The front of a robot cell is closed by two clear doors that slide past each other. One design must serve both, turned round. Datum: the closing post's face, at the sill.

- Grooves 10.8 mm wide and 12 mm deep guide the door; their floors are 3 and 995 mm above the sill. Neighbouring grooves are 13 mm apart, centre to centre.
- The middle of the front is 810 mm from the post. The doors must overlap there by at least 30 mm in all.
- A triangular bracket sits in the corner of post and head, 38 mm along each. Its sloping side ends 5 mm from the post and 5 mm below the head, which is 998 mm above the sill.
- A lock part with two M5 threads sits 12 mm from the post, at 486 and 526 mm. A pull knob with an M6 thread sits 50 mm from it, at 506 mm.
- A person leaning on the door with 100 N must not push it out.
- 20 a year. Operators watch the work through it.

A frame would not fit grooves 13 mm apart, so the door is a bare sheet that must be stiff by itself. I rout it from 10 mm clear polycarbonate, which does not shatter. With 100 N at mid-height it bows about 100 x 990³ / (48 x 2,300 x 69,200) = 13 mm; a 6 mm sheet would bow nearly five times as far.

The height is 990 mm. The door stands 12 mm deep in the lower groove and 10 mm in the upper, with 2 mm of play above. It cannot be lifted out, and a 13 mm bow shortens it by less than 1 mm. A push on a free edge bows it more, but even 30 mm would shorten it by only about 2 mm.

The width is 830 mm: 810 mm to the middle and 20 mm past it, so two doors overlap by 40 mm. The upper corner at the post is cut off at 45°, 40 mm along each side, to clear the bracket.

Lock and knob need only three plain holes, which also suit the door when it is turned round. Without them neither could be fitted. Two are of 5.5 mm for the lock's M5 screws, 12 mm from the closing edge and 483 and 523 mm above the door's lower edge, which stands 3 mm above the sill. One is of 6.6 mm for the knob's M6 screw, 50 mm from the closing edge and 503 mm up.

The part in build123d (millimetres):

```python
"""Sliding door."""

import functools
from collections import defaultdict
from build123d import *

HEIGHT = 1950
FRAME_TOP = 860
DECK_THICK = 12
DECK = FRAME_TOP + DECK_THICK
DOOR_GAP = 2
BAR = 40
FRONT_POSTS = (-830, 830)
GUARD_SILL = DECK + BAR
GUARD_LINTEL = HEIGHT - BAR
GUARD_OPENING = GUARD_LINTEL - GUARD_SILL
GUSSET = 38
SLIDER = 10
SLIDER_LAP = 20
TRACK_FLOOR = 3
GUARD_LOCK_Z = 1418
ARMATURE_IN = 12
ARMATURE_PITCH = 40
KNOB_IN = 50
CLEARANCE_HOLE = {5: 5.5, 6: 6.6}
DRILL_POINT = 0.3
CUT = Mode.SUBTRACT
UP = (0, 0, 1)


def outline(points, plane=Plane.XY):
    """A closed sketch through corners (u, v), or (u, v, radius) where the corner is rounded."""
    face = Face(Wire.make_polygon([p[:2] for p in points]))
    for u, v, radius in (p for p in points if len(p) == 3):
        face = face.fillet_2d(radius, [face.vertices().sort_by_distance((u, v, 0))[0]])
    return plane * face


def facing(at, z_dir, x_dir=None):
    return Plane(origin=at, x_dir=x_dir, z_dir=z_dir).location


PIECES, BORES = {}, defaultdict(list)


def bore_solid(hole):
    r, top = hole.d / 2, (hole.tap or hole.d) / 2
    points = [(0, -1.2), (hole.sink / 2 + 1.2, -1.2), (top, hole.sink / 2 - top)] if hole.sink else [(0, 0), (top, 0)]
    points += [(top, hole.thread), (r, hole.thread)] if hole.tap else []
    points += [(r, hole.depth), (0, hole.depth + DRILL_POINT * hole.d)]
    return Solid.revolve(outline(points, Plane.XZ), 360, Axis.Z).moved(facing(hole.at, hole.along))


def piece(**facts):
    """Lists a piece under its function's name, and cuts the holes that BORES lists for it; here there are none, as the door cuts its own."""
    def listed(blank):
        name = blank.__name__.removeprefix("make_").replace("_", " ").capitalize()
        PIECES[name] = facts if "bought" in facts else {"folder": blank.__name__.removeprefix("make_"), **facts}

        @functools.cache
        @functools.wraps(blank)
        def drilled():
            with BuildPart() as part:
                add(blank())
                if BORES[name]:
                    add([bore_solid(hole) for hole in BORES[name]], mode=CUT)
            return part.part
        drilled.blank, drilled.name = functools.cache(blank), name
        return drilled
    return listed


GLAZING = dict(material="PC", finish="clear")
JAMB = FRONT_POSTS[1] - BAR / 2


@piece(**GLAZING)
def make_sliding_door():
    """It shuts toward +x, where its top corner clears the bracket. y points up.
    x = 0 is the middle of the front, 810 from the post's face; y = 0 is the door's lower edge, 3 above the sill."""
    high = GUARD_OPENING - 2 * TRACK_FLOOR - DOOR_GAP
    lock_high = GUARD_LOCK_Z - GUARD_SILL - TRACK_FLOOR
    with BuildPart() as part:
        extrude(outline([(-SLIDER_LAP, 0, 2), (JAMB, 0, 2), (JAMB, high - GUSSET - 2), (JAMB - GUSSET - 2, high), (-SLIDER_LAP, high, 2)]), SLIDER, dir=UP)
        with BuildSketch():
            with Locations((JAMB - ARMATURE_IN, lock_high - ARMATURE_PITCH / 2), (JAMB - ARMATURE_IN, lock_high + ARMATURE_PITCH / 2)):
                Circle(CLEARANCE_HOLE[5] / 2)  # for the lock part
            with Locations((JAMB - KNOB_IN, lock_high)):
                Circle(CLEARANCE_HOLE[6] / 2)  # for the pull knob
        extrude(amount=SLIDER, mode=CUT)
    return part.part


result = make_sliding_door()
```
